- Job: joins an underwater thruster's round housing to the foot of the strut above it. 20 a year.
- Datum: the housing's axis, level. The housing is 120 mm across and 100 long between its end faces.
- Each end face offers three M4 threads on a 56 mm radius: one at the top, one 22.5° to each side.
- On the rear face a cable gland and a screw stand in the way. They reach 48.2 mm above the axis, within 17.5 mm either side of the middle.
- The strut's foot lies flat, 66 mm above the axis, and is held by four M5 screws on a 40 mm square that reach 7 mm below that level.
- Load: 115 N along the axis, and 30 N sideways 173 mm ahead of the housing's middle.
- Fresh or salted water. No special tooling.

The saddle has to grip both end faces and carry a flat foot, so I mill it from one block of 6061. A 5 mm deck, 62 × 108.1 mm, ends in a 4 mm apron at each face, with three clearance holes for M4.

Between the aprons is 100.1 mm, so it drops over the 100 mm housing. The screws must then close 0.1 mm. For that, the cradle under the deck stops 8 mm short of each end, and the free deck can give.

The cradle is 50 mm wide and hollowed to the housing's 120 mm, so it sits without rocking. It also gives depth for the M5 threads: 20 mm off the middle there are 9.4 mm of metal, and the screws need 7.

The rear apron is narrower, 52 mm, and notched 36 mm wide up to 49.5 mm above the axis. That clears the gland and the screw by 1.3 mm in height.

The part in CadQuery (millimetres):

```python
"""Saddle. Upright, about the middle of the drum's axis."""

import math
import cadquery as cq

CLEAR = {3: 3.4, 4: 4.5, 5: 5.5, 6: 6.6}
drum_d = 120
housing_l = 100
rim_screw_r = 56
apron_angles = [67.5, 90, 112.5]
deck_w, deck_top, deck_t = 62, 66, 5
apron_t, apron_low, rear_apron_w = 4, 44, 52
apron_notch_w, apron_notch_top = 36, 49.5  # round a gland and a screw of the rear cap
cradle_w, cradle_gap, apron_gap = 50, 8, 0.1  # the deck gives over its free ends as the screws draw the aprons in
foot_holes = 40


def polar(r, angle):
    return r * math.cos(math.radians(angle)), r * math.sin(math.radians(angle))


apron_holes = [polar(rim_screw_r, a) for a in apron_angles]
deck_l = housing_l + apron_gap + 2 * apron_t
cradle_l = housing_l - 2 * cradle_gap
cradle_low = math.sqrt((drum_d / 2) ** 2 - (cradle_w / 2) ** 2)

deck = cq.Workplane("XY", origin=(0, 0, deck_top)).rect(deck_w, deck_l).extrude(-deck_t)
cradle = (
    cq.Workplane("XZ")
    .moveTo(-cradle_w / 2, cradle_low)
    .threePointArc((0, drum_d / 2), (cradle_w / 2, cradle_low))
    .lineTo(cradle_w / 2, deck_top)
    .lineTo(-cradle_w / 2, deck_top)
    .close()
    .extrude(cradle_l / 2, both=True)
)
saddle = deck.union(cradle)

for side, width in ((-1, deck_w), (1, rear_apron_w)):
    apron = (
        cq.Workplane("XY", origin=(0, side * (deck_l - apron_t) / 2, deck_top))
        .rect(width, apron_t)
        .extrude(apron_low - deck_top)
    )
    saddle = saddle.union(apron)

apron_screws = (
    cq.Workplane("XZ")
    .pushPoints(apron_holes)
    .circle(CLEAR[4] / 2)
    .extrude(deck_l, both=True)
)
apron_notch = (
    cq.Workplane("XY", origin=(0, (deck_l - apron_t) / 2, apron_notch_top))
    .rect(apron_notch_w, apron_t)
    .extrude(apron_low - apron_notch_top)
)
foot_screws = (
    cq.Workplane("XY", origin=(0, 0, deck_top))
    .rarray(foot_holes, foot_holes, 2, 2)
    .circle(5 / 2)
    .extrude(cradle_low - deck_top)
)

result = saddle.cut(apron_screws).cut(apron_notch).cut(foot_screws)
```
